When the robot is lifted, its sprung wheel arm drops until something stops it. Please design the soft piece that does.

A 10 mm upright steel rod passes through a slot in the arm, 12 mm wide and 20 mm long. A steel cap, 22 mm across, closes the rod's lower end. Measured from the top of that cap, the arm's flat underside is 23 mm up at rest and level. The arm's pivot is 8 mm up and 130.5 mm in front of the rod. The arm must stop at 8° of droop, without a metallic knock. It then rests there with about 30 N. Dust and mop water get in. We build 120 robots a year with two each.

A plain rubber ring on the rod, resting on the cap, is enough. It is cut from natural rubber tube, so it needs no mould.

The 9.6 mm bore grips the 10 mm rod. The outside is 22 mm, the same as the cap, so 5 mm of rubber stands at each side of the 12 mm slot to meet the arm.

Thickness follows from the droop. At 8° the arm slopes, and its underside comes down to about 3.6 mm above the cap, where it meets the ring's far edge beside the slot. A ring 4 mm thick is touched just before 8°. Only that edge meets the arm at first, and the rubber gives until enough of it carries the 30 N; how far the arm settles is to be tested.

CAD program (build123d, mm):

```python
"""Rebound buffer."""

from build123d import *

BUFFER_D = 22
BUFFER_T = 4
BUFFER_BORE = 9.6


def rod(d, z0, z1, points=((0, 0),), mode=Mode.ADD):
    """Cylinders along z."""
    with Locations(*[(x, y, (z0 + z1) / 2) for x, y in points]):
        Cylinder(d / 2, abs(z1 - z0), mode=mode)


def bore(d, z0, z1, points=((0, 0),)):
    rod(d, z0, z1, points, Mode.SUBTRACT)


outside = BUFFER_D
hole = BUFFER_BORE
length = BUFFER_T

with BuildPart() as tube:
    rod(outside, 0, length)
    bore(hole, 0, length)

result = tube.part
```
